A servo motor's housing grips the stator, takes its heat and joins both ends; the maker needs 10,000 a year. Measured from its front face, it receives an 88 mm flange spigot 6 long, stator iron of 88.1 diameter from 19.5 to 95.5, keyed by a 4 mm pin underneath at 25.5, and at 133.5 a rear shield with an 85 spigot 6 long; M4 screws enter in front (eight on a 103 circle, 11° either side of the diagonals) and behind (four on a 96 circle, 28° off horizontal), with a 3 mm dowel at each end, 22 to the right seen from the front and 44 up. On top, 49 above the axis, a 25.4 square connector sits at 117.5, 14 to the left of centre, with four M3 screws on a 19.8 square, while 13 mm screw heads must pass along the corners at 57.5 radius, and the load is 18.3 N m, about 100 W and hosing.

One outline from end to end, with grooves for the corner screws, is a natural extrusion: 6063-T6, sawn a little long and faced to 133.5 mm, with no draft to bore away. Over the stator the wall is 5 mm at the top flat, and at least 6 at the sides and underneath.

Both seats are bored in one chucking, so flange, stator and shield share an axis. From 8 mm behind the front face the stator's seat is 88 S7, at least 0.16 mm tight when cold; the program draws it at 88. The first 8 mm stay at the full 88, since the flange's spigot, 87.96 across, would not enter an S7 bore. Aluminium outgrows the iron by about 0.09 mm at 110 °C, so the grip lasts. Behind the iron the bore steps down to 85, which makes the stator's stop.

That step also thickens the top wall under the connector to about 6.7 mm at the inner screws. Their M3 holes, 5.6 deep with the drill's point, stay blind and need no sealing; over an 88 bore they would break through. A 16 mm hole between them passes the leads. The key pin's hole goes through the wall, and a press fit closes it.

The part in build123d (millimetres):

```python
"""Housing: z = 0 is its front face, z rises to the rear, and y is up.

Names that end in _Y are distances behind the motor's mounting face, which lies FLANGE_T in front of the housing.
"""

import math
from build123d import *

ROUND_R = 50                    # stands out of the flats at both sides and underneath
HALF = 49                       # axis to flat
FLAT, FACET_ANGLE = 27.3, 30    # half the flat on top and underneath, and the facet beside it
SIDE_FLAT, SIDE_ANGLE = 23.5, 20    # the same at both sides
NOTCH, NOTCH_R, NOSE_R = 33.8, 6.8, 2.5     # corner relief behind each mounting screw
FLANGE_T = 23.5
SCREW_CIRCLE, SCREW_SPREAD = 103, 11            # a pair of screws at each diagonal
DOWEL_AT = (-22, 44)
DOWEL_D = 3
DOWEL_IN = 6
DOWEL_FIT = 0.02
SHIELD_Y = 157
HOUSING_L = SHIELD_Y - FLANGE_T
REAR_SEAT_D = 85
REAR_CIRCLE, REAR_ANGLE = 96, 28
M4_THREAD, M4_DRILL = 12.5, 15                  # depths
IRON_Y = 43
IRON_L = 76
STATOR_D = 88
KEY_PIN_D = 4
KEY_PIN_Y = IRON_Y + 6
BACK_GROOVE_X = 43.1
ELBOW_X = 14
POWER_Y = 141
BASE_HOLES = 19.8
LEAD_HOLE_D = 16
BASE_THREAD, BASE_DRILL = 4.3, 5.1              # blind, so that nothing passes the base's seal
UP = (Align.CENTER, Align.CENTER, Align.MIN)
DOWN = (Align.CENTER, Align.CENTER, Align.MAX)
FLIP = Rot(180, 0, 0)


def polar(radius, angle):
    return radius * math.cos(math.radians(angle)), radius * math.sin(math.radians(angle))


def tan(angle):
    return math.tan(math.radians(angle))


def mirrored(x, y):
    return [(x, y), (-x, y), (-x, -y), (x, -y)]


COVER_SCREWS = mirrored(*polar(SCREW_CIRCLE / 2, 45 + SCREW_SPREAD))
FLANGE_SCREWS = COVER_SCREWS + mirrored(*polar(SCREW_CIRCLE / 2, 45 - SCREW_SPREAD))
SHIELD_SCREWS = mirrored(*polar(REAR_CIRCLE / 2, REAR_ANGLE))
BASE_SCREWS = mirrored(BASE_HOLES / 2, BASE_HOLES / 2)


def half_section(*points):
    """A section to revolve about z, from (radius, z) or (radius, z, corner radius)."""
    with BuildSketch(Plane.XZ) as section:
        Polygon(*[p[:2] for p in points], align=None)
        for r, z, corner in (p for p in points if len(p) == 3):
            fillet(section.vertices().sort_by_distance((r, z, 0))[0], corner)
    return section.sketch


def body_section(top=HALF):
    """The outline that housing, flange neck, rear shield and cover share."""
    nose, side_nose = HALF - (NOTCH - FLAT) * tan(FACET_ANGLE), HALF - (NOTCH - SIDE_FLAT) * tan(SIDE_ANGLE)
    corner = [(HALF, SIDE_FLAT), (side_nose, NOTCH), (NOTCH, NOTCH), (NOTCH, nose)]
    right = [(FLAT, -HALF), *[(x, -y) for x, y in reversed(corner)], *corner, (FLAT - (top - HALF) / tan(FACET_ANGLE), top)]
    with BuildSketch() as section:
        Circle(ROUND_R)
        split(bisect_by=Plane.XZ.offset(-FLAT))
        Polygon(*right, *[(-x, y) for x, y in reversed(right)], align=None)
        for spots, radius in ((mirrored(NOTCH, NOTCH), NOTCH_R), (mirrored(NOTCH, nose) + mirrored(side_nose, NOTCH), NOSE_R)):
            fillet([section.vertices().sort_by_distance(p)[0] for p in spots], radius)
    return section.sketch


def tapped_hole(d, pitch, thread, drill):
    """A tapped hole that runs down from z = 0, with its tap drill's point."""
    core = (d - pitch) / 2
    with BuildPart() as hole:
        revolve(half_section((0, 0), (d / 2, 0), (d / 2, -thread), (core, -thread), (core, -drill), (0, -drill - core * tan(20))), Axis.Z)
    return hole.part


def dowel_hole(d, depth):
    """A reamed hole that runs down from z = 0, with the end of its pilot hole."""
    pilot = d / 2 - 0.1
    with BuildPart() as hole:
        revolve(half_section((0, 0), (d / 2, 0), (d / 2, -depth), (pilot, -depth), (pilot, -depth - 0.6), (0, -depth - 0.6 - pilot * tan(20))), Axis.Z)
    return hole.part


def top_plane(x, z, height=HALF):
    """A plane on the motor's top, its normal up."""
    return Plane(origin=(x, height, z), x_dir=(1, 0, 0), z_dir=(0, 1, 0))


def elbow_seat(x, z):
    """The lead hole and four blind M3 holes under an M23 flange, 19.8 square."""
    with BuildPart() as seat:
        with Locations(top_plane(x, z)):
            Cylinder(LEAD_HOLE_D / 2, LEAD_HOLE_D, align=DOWN)
            with Locations(*BASE_SCREWS):
                add(tapped_hole(3, 0.5, BASE_THREAD, BASE_DRILL))
    return seat.part


def housing_bore_profile():
    """Seat of flange and stator, its shoulder and the rear seat, from the front. From z = 8 to the shoulder it is bored 88 S7, but drawn at its nominal size."""
    front, rear, shoulder = STATOR_D / 2, REAR_SEAT_D / 2, IRON_Y + IRON_L - FLANGE_T
    return [(front + 0.5, 0), (front, 1), (front, shoulder), (rear, shoulder), (rear, HOUSING_L - 1), (rear + 0.5, HOUSING_L)]


with BuildPart() as housing:
    extrude(body_section(), amount=HOUSING_L)
    revolve(half_section((0, 0), *housing_bore_profile(), (0, HOUSING_L)), Axis.Z, mode=Mode.SUBTRACT)
    for plane, screws in ((Plane.YX, FLANGE_SCREWS), (Plane.XY.offset(HOUSING_L), SHIELD_SCREWS)):
        with Locations(plane):
            with Locations(*screws):
                add(tapped_hole(4, 0.7, M4_THREAD, M4_DRILL), mode=Mode.SUBTRACT)
    with Locations(Pos(DOWEL_AT) * FLIP, Pos(*DOWEL_AT, HOUSING_L)):
        add(dowel_hole(DOWEL_D - DOWEL_FIT, DOWEL_IN), mode=Mode.SUBTRACT)
    with Locations(top_plane(0, KEY_PIN_Y - FLANGE_T, -ROUND_R)):
        Cylinder((KEY_PIN_D - DOWEL_FIT) / 2, ROUND_R - BACK_GROOVE_X, align=UP, mode=Mode.SUBTRACT)
    add(elbow_seat(ELBOW_X, POWER_Y - FLANGE_T), mode=Mode.SUBTRACT)

result = housing.part
```
